This is the spine of a docking press tool, joining the mount to a cross bracket. Measured from its mount end, the bracket's pocket floor lies at 151 mm; the pocket is 30.1 mm square with 6 mm corner radii and 12 mm deep. A clamp block on the top face is held by an M6 screw at 131 mm. At the mount end a 15.97 mm pilot enters by 6 mm on the axis, an M8 screw reaches in 21 mm, and half of a 4 × 16 mm dowel must be held 8.5 mm right of the axis and 8.5 mm above it. Side thrusts bend the mount end with 58 N m, and torque reaches 13 N m. The tool is carried by a robot, so mass counts. Make 20 a year.

A 30 mm square fits the pocket with 0.1 mm of play and gives flats to take torque. The long edges have 7 mm chamfers, which clear the pocket's 6 mm corner radii and save weight.

In 6061 aluminium the worst section is the mount end, where the 16 mm socket is cut: 58 N m over about 3200 mm³ gives 18 MPa. Strength therefore leaves plenty in hand.

The bar is milled on two sides, then stood on end for the socket, thread and dowel hole. The socket is 7 mm deep, so the 6 mm pilot never bottoms. The M8 thread runs to 25 mm and gives the screw 14 mm of grip in the soft metal. The dowel hole is 3.98 mm, a press fit.

Five M6 holes run through at 15 mm pitch. The one at 131 mm takes the clamp's screw; the other four serve no setting here.

CAD program (OpenSCAD, mm):

```openscad
// Bar.

$fn = 96;

TAP_DRILL = [[3, 2.5], [4, 3.3], [5, 4.2], [6, 5.0], [8, 6.8]];
LEAD_IN = 0.5;
PIN_TIGHT = 0.02;  // undersize reamers for the dowels
PILOT_D = 16;
PILOT_L = 6;
SPIGOT_SCREW = 8;
BAR_W = 30;
BAR_L = 151;
BAR_CHAMFER = 7;
BAR_HOLES = 5;
BAR_PITCH = 15;
BAR_THREAD = 6;
BAR_SOCKET = PILOT_L + 1;
BAR_END_THREAD = 25;
BAR_END_DRILL = 30;
DOWEL_D = 4;
DOWEL_L = 16;
DOWEL_AT = [8.5, 8.5];
DOWEL_DEPTH = DOWEL_L / 2 + LEAD_IN;
POCKET_DEPTH = 12;
CLAMP_HOLE = 8;  // from the bracket's face
BAR_HOLE_YS = [for (k = [0 : BAR_HOLES - 1]) BAR_L - POCKET_DEPTH - CLAMP_HOLE - k * BAR_PITCH];
eps = 0.01;

// A blind hole below z = 0.
module hole(d, depth) {
    translate([0, 0, -depth])
        cylinder(d = d, h = depth + eps);
}

// A blind tapped hole below z = 0, with the tap drill's run-on and point.
module tapped_hole(size, thread_l, drill_l) {
    drill_d = lookup(size, TAP_DRILL);
    rotate_extrude()
        polygon([
            [0, eps],
            [0, -drill_l - 0.3 * drill_d],
            [drill_d / 2, -drill_l],
            [drill_d / 2, -thread_l],
            [size / 2, -thread_l],
            [size / 2, eps]
        ]);
}

module bar_profile() {
    hull() {
        square([BAR_W, BAR_W - 2 * BAR_CHAMFER], center = true);
        square([BAR_W - 2 * BAR_CHAMFER, BAR_W], center = true);
    }
}

module bar() {
    difference() {
        rotate([-90, 0, 0])
            linear_extrude(BAR_L)
                bar_profile();

        for (y = BAR_HOLE_YS)
            translate([0, y, 0])
                cylinder(d = BAR_THREAD, h = BAR_W + 2 * eps, center = true);

        // Socket, screw and dowel holes in the end face
        rotate([90, 0, 0]) {
            hole(PILOT_D, BAR_SOCKET);
            tapped_hole(SPIGOT_SCREW, BAR_END_THREAD, BAR_END_DRILL);
            translate(DOWEL_AT)
                hole(DOWEL_D - PIN_TIGHT, DOWEL_DEPTH);
        }
    }
}

bar();
```
